A glass code disc, 36 mm outside with a 13 mm bore and 1 mm thick, has to run true on an encoder's 9.98 mm shaft, because its 2,048 lines lie at a radius of 15 mm, only 0.046 mm apart. Taking the outer face of the encoder's bearing as datum, its inner ring has a land up to 11.6 mm diameter and turns with the shaft, the shaft ends at 5 mm, and the disc's coded face must lie at 1.95 mm, 0.25 mm over a sensor; the sensor's board comes no nearer to the axis than 10 mm. While the adhesive sets, a weight on this piece preloads the bearings, and 20,000 are made a year.

Line spacing of 0.046 mm makes concentricity the main demand. The bore, the disc's seat and its spigot are therefore all turned in one chucking, from 6061-T6 bar.

The bore is 10 mm, which leaves 0.02 mm for adhesive on the shaft. At the bearing end a step 11.2 mm across and 0.4 mm high touches only the inner ring, so the weight's force goes through the balls and the turning hub doesn't rub on the fixed ring.

The flange is 18 mm across and ends at 1.95 mm, where the disc rests. That height sets the optical gap without shims. Its 9 mm radius stays 1 mm clear of the sensor's board.

The spigot is 12.94 mm, with 0.03 mm of bond a side in the glass bore. With the 0.01 mm a side on the shaft, that play could leave the disc 0.04 mm off centre, nearly a whole line, so the spigot places it only roughly. Once the hub is fast on the shaft, the shaft is turned and the disc is centred by its track under a microscope, before its own adhesive sets. The spigot runs on to 5 mm, level with the shaft's end, for a longer glued joint.

The model, in build123d:

```python
"""Disc hub."""

from build123d import *

ENCODER_BEARING = (10, 15, 4)  # 6700
BOND = 0.03
SHOULDER = (11.2, 0.4)  # diameter and length of a step that meets the inner ring only
DETECTOR_T = 0.8
SENSOR_H = 0.9
OPTICAL_GAP = 0.25  # from the reticle to the disc's chrome side
DISC_SEAT = DETECTOR_T + SENSOR_H + OPTICAL_GAP
DISC_HUB_D = 18
DISC_HUB_L = 5
DISC = (13, 36, 1)  # bore, outside, thickness


def half_section(*points, rounds=()):
    """A face to revolve about z, through (radius, z); rounds: (index of a point, its radius)."""
    with BuildSketch(Plane.XZ) as sketch:
        Polygon(*points, align=None)
        for index, r in rounds:
            fillet(sketch.vertices().sort_by_distance(points[index])[0], r)
    return sketch.sketch


bore, step, flange, spigot, edge = ENCODER_BEARING[0] / 2, SHOULDER[0] / 2, DISC_HUB_D / 2, DISC[0] / 2 - BOND, 0.3
with BuildPart() as hub:
    revolve(half_section(
        (bore, 0), (step, 0), (step, SHOULDER[1]), (flange, SHOULDER[1]), (flange, DISC_SEAT), (spigot, DISC_SEAT),
        (spigot, DISC_HUB_L - edge), (spigot - edge, DISC_HUB_L), (bore, DISC_HUB_L)), Axis.Z)

result = hub.part
```
